This is the left front leg of a folding garden armchair, 2,000 a year, used in rain and sun. Heights are from its pivot on the seat, an M6 bolt running across the chair. The floor is 436 mm down the leg, which leans 32° in use and takes up to 440 N there. Two 23.9 mm stretchers enter from the right as far as the leg's axis, at 375 mm down and at 297 mm down, the latter 3.3 mm forward. Opened, the top stops against a flat in the rear leg: the contact lies 203 mm up, tilted 21.6° with its front edge high, and turns 45° down a ledge 9 mm along the face behind the axis, with an 8 mm root radius. A 4 mm thick catch stands in the leg's middle plane at the top, on an M6 bolt 168 mm up. A 3 mm link turns on a 6 x 28 mm pin 50 mm up, 6 mm behind the axis and 9 mm inboard, and sweeps the leg's rear side.

The leg is a beam pushed at its foot and stopped at its top. At the pivot it sees 440 N x 436 mm x sin 32° = 102 Nm. A 40 mm pole of solid bamboo takes that at about 16 MPa, and still has depth for sockets and slits.

The pole is sawn, skimmed and worked in V-blocks. The 24 mm sockets stop at the axis, so the outer half stays whole, and each has a blind 4 mm hole from the rear for a cross pin. The tip is cut to the same face, 45° heel and 8 mm radius as the step it lands in.

A 125 mm saw cuts both slits. The catch's is 4.2 mm wide and open at the top. The link's is 3.5 mm wide and open to the rear, where the link swings. The link pin's hole is blind from the inner side, 28.5 mm deep, so the outside stays closed. Bolt heads sit in 1.5 mm spot-faces, and the catch bolt's inner end is bored 8.2 mm for a sleeve nut.

The part in FreeCAD (millimetres):

```python
"""Left front leg."""

import FreeCAD as App
import Part
from FreeCAD import Vector
from math import cos, radians, sin

LEG_D = 40
POLE_D = 38
SOCKET_D = 24
GLUE = 0.1
RUNG_D = SOCKET_D - GLUE
EDGE = 1.5
NODE_WIDTH, NODE_RISE = 14, 1.2
PIN_D, PIN_LENGTH, PIN_IN, PIN_START = 4, 30, 8, 16  # joint pins, in holes drilled through the glued frame
BOLT_HOLE = 6.5
SPOT_D = 14
SPOT = 1.5
SLEEVE_HOLE = 8.2
SLEEVE_DEPTH = 11
SAW_D = 125
FREE_SLIT = 3.5
PLATE_SLIT = 4.2
CUTTER_R = 8
FRONT_LEAN = 3
FRONT_ENDS, FRONT_NODES, FRONT_STRETCHERS = (-436, 211), (-143,), (-375, -297)
TIP, TIP_BEVEL, HEEL, TIP_BOLT, TIP_SAW = 203, 21.6, 9, 168, ((33, 199), (33, 280))
LINK_END = (6, 50)
LINK_IN = 9
DOWEL_D = 6
DOWEL_DEPTH = 28.5
FRONT_LINK_SAW = ((51, 50), (74, 7))
SEAT_LEAN = 5
SKEW = radians(SEAT_LEAN - FRONT_LEAN)
STOP_OFFSET = ((POLE_D - RUNG_D) / 2 + FRONT_STRETCHERS[1] * sin(SKEW)) / cos(SKEW)
FRONT_SOCKETS = [(0, FRONT_STRETCHERS[0]), (STOP_OFFSET, FRONT_STRETCHERS[1])]


def cane(d, ends, nodes):
    r, (low, high) = d / 2, ends
    start = Vector(r, 0, low + EDGE)
    edges = Part.makePolygon([Vector(0, 0, low), Vector(r - EDGE, 0, low), start]).Edges
    for z in nodes:
        below = Vector(r, 0, z - NODE_WIDTH / 2)
        above = Vector(r, 0, z + NODE_WIDTH / 2)
        edges.append(Part.LineSegment(start, below).toShape())
        edges.append(Part.Arc(below, Vector(r + NODE_RISE, 0, z), above).toShape())
        start = above
    edges += Part.makePolygon([
        start,
        Vector(r, 0, high - EDGE),
        Vector(r - EDGE, 0, high),
        Vector(0, 0, high),
        Vector(0, 0, low),
    ]).Edges
    return Part.Face(Part.Wire(edges)).revolve(Vector(0, 0, 0), Vector(0, 0, 1), 360)


def cross_holes(d, x, depth, spots):
    """Drillings across the chair from x, to the right if depth is positive, at (y, z) spots."""
    return [
        Part.makeCylinder(d / 2, abs(depth), Vector(x, y, z), Vector(depth, 0, 0))
        for y, z in spots
    ]


def slit(x, width, run):
    """The kerf of a slitting saw whose centre makes this run."""
    a, b = [Vector(x - width / 2, y, z) for y, z in run]
    along = (b - a).normalize() * (SAW_D / 2)
    across = Vector(1, 0, 0).cross(along)
    outline = Part.Wire([
        Part.LineSegment(a - across, b - across).toShape(),
        Part.Arc(b - across, b + along, b + across).toShape(),
        Part.LineSegment(b + across, a + across).toShape(),
        Part.Arc(a + across, a - along, a - across).toShape(),
    ])
    return Part.Face(outline).extrude(Vector(width, 0, 0))


def tip():
    """The profile of a front leg's tip, a face and a heel at 45 degrees to it."""
    far = 700
    corners = [(HEEL, 0), (-2 * LEG_D, 0), (-2 * LEG_D, -far), (HEEL + far, -far), (HEEL, 0)]
    profile = Part.makePolygon([Vector(-LEG_D, y, z) for y, z in corners])
    block = Part.Face(profile).extrude(Vector(2 * LEG_D, 0, 0))
    corner = [e for e in block.Edges if e.CenterOfMass.distanceToPoint(Vector(0, HEEL, 0)) < 1e-4]
    block = block.makeFillet(CUTTER_R, corner)
    block.rotate(Vector(0, 0, 0), Vector(1, 0, 0), -TIP_BEVEL)
    block.translate(Vector(0, 0, TIP))
    return block


leg = cane(LEG_D, FRONT_ENDS, FRONT_NODES).common(tip())

# Rung sockets half through the pole, and blind holes from the rear for their pins
leg = leg.cut(cross_holes(SOCKET_D, 0, LEG_D, FRONT_SOCKETS))
leg = leg.cut([
    Part.makeCylinder(PIN_D / 2, PIN_LENGTH + 10, Vector(PIN_IN, PIN_START + 10, z), Vector(0, -1, 0))
    for z in FRONT_STRETCHERS
])

leg = leg.cut(slit(0, PLATE_SLIT, TIP_SAW))

# The link's slit, and the blind hole from the inner side for its pin
leg = leg.cut(slit(LINK_IN, FREE_SLIT, FRONT_LINK_SAW))
leg = leg.cut(cross_holes(DOWEL_D + GLUE, LEG_D / 2, -DOWEL_DEPTH, [LINK_END]))

# Cross holes, spot-faced on the outer side and bored for a sleeve nut on the inner
bolts = [(0, 0), (0, TIP_BOLT)]
leg = leg.cut(cross_holes(BOLT_HOLE, -LEG_D, 2 * LEG_D, bolts))
leg = leg.cut(cross_holes(SPOT_D, -LEG_D / 2 - SPOT, 2 * SPOT, bolts))
leg = leg.cut(cross_holes(SLEEVE_HOLE, LEG_D / 2, -SLEEVE_DEPTH, [(0, TIP_BOLT)]))

result = leg.removeSplitter()
Part.show(result)
```
